- An electrical cabinet hangs on the side of a machine's bed. Two of these parts carry it, one at each end.
- The bed's side is a box tube 400 mm high with corner radii of 12. Datum: the level of its top, in the plane of its outer wall. Above the tube there is nothing that could carry the weight.
- Under each end of the cabinet lies a flat bar, 60 wide, with its underside 155 above the datum. The part supports this bar. The bar is welded on, and two M8 screws, 70 and 292 out from the datum plane, hold the cabinet's floor down on it.
- The cabinet reaches 470 out from the datum plane and is 1482 high. It weighs an estimated 250 kg, with its centre about 235 out.
- A tie near the top steadies it later, but it must stand safely before that is fitted.
- Workshop air, chips, no heat.
- 40 parts a year.

The cabinet sits higher than the tube that carries it, so the bracket has to reach down to the tube as well as outward.

It is one plate of 8 mm S235, cut by laser and welded on. Of its 265 height, 155 stand above the tube and 110 lie beside it. Less the tube's radius, 98 of that bears on flat wall.

This joint is the weakest place. Half the cabinet gives 1230 N x 235 / (8 x 98² / 6) = 23 N/mm², a tenth of yield.

The top edge is 322 long. It passes the cabinet's centre by 87, so the cabinet doesn't tip outward by its own weight. But a pull of 2460 N x 87 / 1482 = 144 N at its top would tip it, so it must stay slung until all four floor screws are tight. After that, a pull of 500 N there puts (500 x 1482 - 2460 x 87) / (2 x 252) = 1050 N on each of the two screws next to the tube. That is little for an M8. The same pull acts 1713 above the middle of the joint at the tube, and raises the stress there to (1230 x 235 + 250 x 1713) / (8 x 98² / 6) = 56 N/mm², a quarter of yield. So the cabinet stands safely until its tie is fitted.

The bending falls toward the tip, so the underside slants up from a toe 50 wide to a blunt end 5 high.

CAD program (build123d, mm):

```python
"""Cabinet bracket. Its origin lies at the foot of its back edge, 110 below the datum; x points outward and z up."""

from build123d import *

EDGE_BREAK = 0.3  # every cut edge is broken so before coating; it is drawn on the outer plates and panels only
RELIEF_EDGE = 10  # shorter edges aren't drawn broken; here those of the blunt end
CABINET_Z = (660, 2142)
BRACKET_L, BRACKET_LOW, BRACKET_TOE, BRACKET_T, BRACKET_BAR = 322, 380, 50, 8, (60, 15)


def size(span):
    return span[1] - span[0]


def about(width, centre=0):
    return centre - width / 2, centre + width / 2


def outline(points, plane=Plane.XY):
    return Face(Wire.make_polygon([plane.from_local_coords(p) for p in points]))


def prism(points, span, plane=Plane.XY, mode=Mode.ADD):
    extrude(outline(points, plane.offset(span[0])), amount=size(span), dir=plane.z_dir, mode=mode)


def cut_edges(face, sheet):
    """The outline and openings of one of a sheet's broad faces, without bends, their reliefs and round holes."""
    bends = sheet.faces().filter_by(GeomType.CYLINDER).edges().filter_by(GeomType.LINE)
    return face.edges().filter_by(lambda e: e.length > RELIEF_EDGE and not e.is_closed and e not in bends)


def broad_faces(sheet, t):
    return sheet.faces().filter_by(GeomType.PLANE).filter_by(lambda f: 2 * f.area > t * f.outer_wire().length)


def break_edges(sheet, t, edges=cut_edges):
    """Chamfers these edges on both sides of the sheet, t thick, that is being built. With deburred = False they stay as the laser leaves them."""
    chamfer([edge for face in broad_faces(sheet, t) for edge in edges(face, sheet)], EDGE_BREAK)


deburred = True

high = CABINET_Z[0] - BRACKET_BAR[1] - BRACKET_LOW
with BuildPart() as bracket:
    prism([(0, 0), (BRACKET_TOE, 0), (BRACKET_L, high - 5), (BRACKET_L, high), (0, high)], about(BRACKET_T), Plane.XZ)
    if deburred:
        break_edges(bracket, BRACKET_T)

result = bracket.part
```
